A delivery robot's wheel motor has a fixed shaft that lies in a slot under a sliding carrier. This part closes the slot and clamps the shaft.
- Shaft: 16 mm round with two flats 14 apart, lying level. The lower flat is 7.7 wide and stands 1 mm below the carrier's underside.
- Carrier: 40 mm long along the shaft, with four M5 threads, 12 deep, at ±13 mm both ways from the middle of the clamp.
- Loads: 16 N m of motor torque about the shaft, and 540 N of wheel load acting 49 mm outboard of the clamp's middle.
- Room: 24 mm outboard of the middle, with a 22 mm shoulder on the shaft from 20 mm on; 26 mm inboard, and 26 mm to either side of the shaft. It must come away downward with a hex key.
- Indoors, with mop water.
- 600 a year.

The clamp must stop the shaft from turning and from tilting, so pressure matters more than shape. Four M5 screws at 2.5 N m give about 10 kN. Before the shaft can turn, that force has to move to opposite edges of the flats: 10 kN × 7.7 mm = 77 N m, against 16. Tilting asks 540 N × 49 mm = 26 N m, and over 40 mm of length the clamp starts to open at 10 kN × 40 / 6 = 67 N m.

A plain block does this: 40 × 40 × 15 mm of 6061-T6, sawn from flat bar and drilled in a jig with four 5.5 mm holes. The 1 mm gap to the carrier ensures that it bears on the shaft. It bends between the screws: 5 kN × 11 mm over a section of 1,500 mm³ is 37 MPa, far below yield. It needs no machined recess, since the carrier's slot locates the shaft.

CAD program (build123d, mm):

```python
"""Shaft cap."""

from build123d import *

CLEAR = {3: 3.4, 4: 4.5, 5: 5.5, 6: 6.6, 8: 9}  # screw holes, ISO 273
CAP, CAP_SCREW = (40, 40, 15), (13, 13)
CAP_TAP = (5, 4.2, 12, 15)
SIDES = (1, -1)  # either side of the cap's middle
ON_BASE = (Align.CENTER, Align.CENTER, Align.MIN)


def pair(x, y):
    return [(s * x, y) for s in SIDES]


def four(x, y):
    return pair(x, -y) + pair(x, y)


with BuildPart() as cap:
    Box(*CAP, align=ON_BASE)
    with Locations(*four(*CAP_SCREW)):
        Hole(CLEAR[CAP_TAP[0]] / 2)

result = cap.part
```
